- Closes a gear case from behind, carries the gear shaft's rear bearing and centres the motor on it. 1,000 a year.
- Datum: middle of the recess that it fills, on the rear face; x right, y up, seen from the front; mm.
- Recess: 42.4 x 54.4, corner radius 5.2, 3.5 deep. The motor's flat face beds on the rear, so nothing may stand proud.
- Motor axis (0,-6): pilot 22 x 2; its pinion, 10 across, must pass. M3 bolts pass at (-15.5,9.5) and (15.5,-21.5).
- Gear shaft axis (6.91,9.53): bearing 4 x 10 x 3, from depth 0.6 to 3.6; 104 N radial at a stall. A 26 mm wheel turns from depth 3.8.
- The case offers M3 threads at (-15.5,±21.5) and 3 mm dowels at (-8.5,21.5) and (16.5,-10.5).

The gear mesh depends on the distance between the motor's pilot and the bearing, 17 mm. One milled plate of aluminium 6061-T6 holds both, and its bearing seat, pilot bore and dowel holes are cut in one set-up.

The plate is 42 × 54 × 3.5 mm, flush with the case and 0.2 mm clear all round, so the dowels alone place it. The 22.05 mm pilot bore goes right through and lets the pinion pass.

The bearing's seat is 10.01 mm, a sliding fit, and 3 mm deep. Its floor leaves the bearing 0.1 mm of end room, so the cover never clamps it. An 8.5 mm hole keeps that floor off the inner ring.

The lower screw lies under the motor, so both heads are countersunk 0.1 mm below the face. The dowels would make the cover hard to lift, so two M3 threads take its own screws as jacks.

The part in CadQuery (millimetres):

```python
"""Gear cover."""

from math import cos, radians, sin
import cadquery as cq

M3_CLEAR = 3.4
LEAD_IN = 0.3
EDGE_BREAK = 0.2
MOTOR_AT = (7, 29.5)
MOTOR_W = 42
MOTOR_PITCH = 31
PILOT_D = 22
MOTOR_BOLTS = [(-MOTOR_PITCH / 2, MOTOR_PITCH / 2), (MOTOR_PITCH / 2, -MOTOR_PITCH / 2)]
MODULE = 0.5
MOTOR_TEETH = 18
WHEEL_TEETH = 50
STAGE_LEAN = 24
CENTRES = MODULE * (MOTOR_TEETH + WHEEL_TEETH) / 2
PINION_AT = (MOTOR_AT[0] + CENTRES * sin(radians(STAGE_LEAN)), MOTOR_AT[1] + CENTRES * cos(radians(STAGE_LEAN)))
COVER_W = 42
COVER_H = 54
COVER_T = 3.5
COVER_R = 5
COVER_AT = (MOTOR_AT[0], MOTOR_AT[1] + (COVER_H - MOTOR_W) / 2)
COVER_SCREWS, COVER_DOWELS, COVER_JACKS = [(-8.5, 57), (-8.5, 14)], [(-1.5, 57), (23.5, 25)], [(-5, 51.5), (23.5, 19.5)]
COUNTERSINK_D = 6.7
COVER_SINK = 0.1
DOWEL_D = 3
REAR_BEARING = (4, 5.6, 6, 10, 3)
SEAT_PLAY = 0.01  # H7: the outer rings slide in by hand
REAR_SEAT_D = REAR_BEARING[3] + SEAT_PLAY
REAR_LIP_D = 8.5


def shifted(points, by):
    return [(x + by[0], y + by[1]) for x, y in points]


def bore(body, points, d, lead=LEAD_IN, depth=None):
    """Holes that go down from the workplane, with a lead-in."""
    return body.pushPoints(points).cskHole(d, d + 2 * lead, 90, depth)


def from_back(points):
    """Where holes enter a face that looks to the rear."""
    return [(x, -y) for x, y in points]


def in_cover(points):
    return shifted(points, (-COVER_AT[0], -COVER_AT[1]))


motor, pinion = in_cover([MOTOR_AT, PINION_AT])
cover = (
    cq.Workplane("XY")
    .box(COVER_W, COVER_H, COVER_T, centered=(True, True, False))
    .edges("|Z")
    .fillet(COVER_R)
)

cover = cover.faces("<Z").workplane(origin=(0, 0, 0))
cover = bore(cover, from_back([motor]), PILOT_D + 0.05)  # NEMA 17 pilot

cover = cover.faces(">Z").workplane(origin=(0, 0, 0))
cover = bore(cover, [pinion], REAR_SEAT_D, depth=REAR_BEARING[4])
cover = cover.pushPoints([pinion]).hole(REAR_LIP_D)
cover = bore(cover, in_cover(COVER_DOWELS), DOWEL_D + 0.02)
cover = cover.pushPoints(shifted(MOTOR_BOLTS, motor)).hole(M3_CLEAR)
cover = bore(cover, in_cover(COVER_JACKS), 3, EDGE_BREAK)  # M3: the cover's own screws jack it off its dowels

cover = cover.faces("<Z").workplane(origin=(0, 0, 0))
cover = bore(cover, from_back(in_cover(COVER_SCREWS)), M3_CLEAR, (COUNTERSINK_D - M3_CLEAR) / 2 + COVER_SINK)

result = cover
```
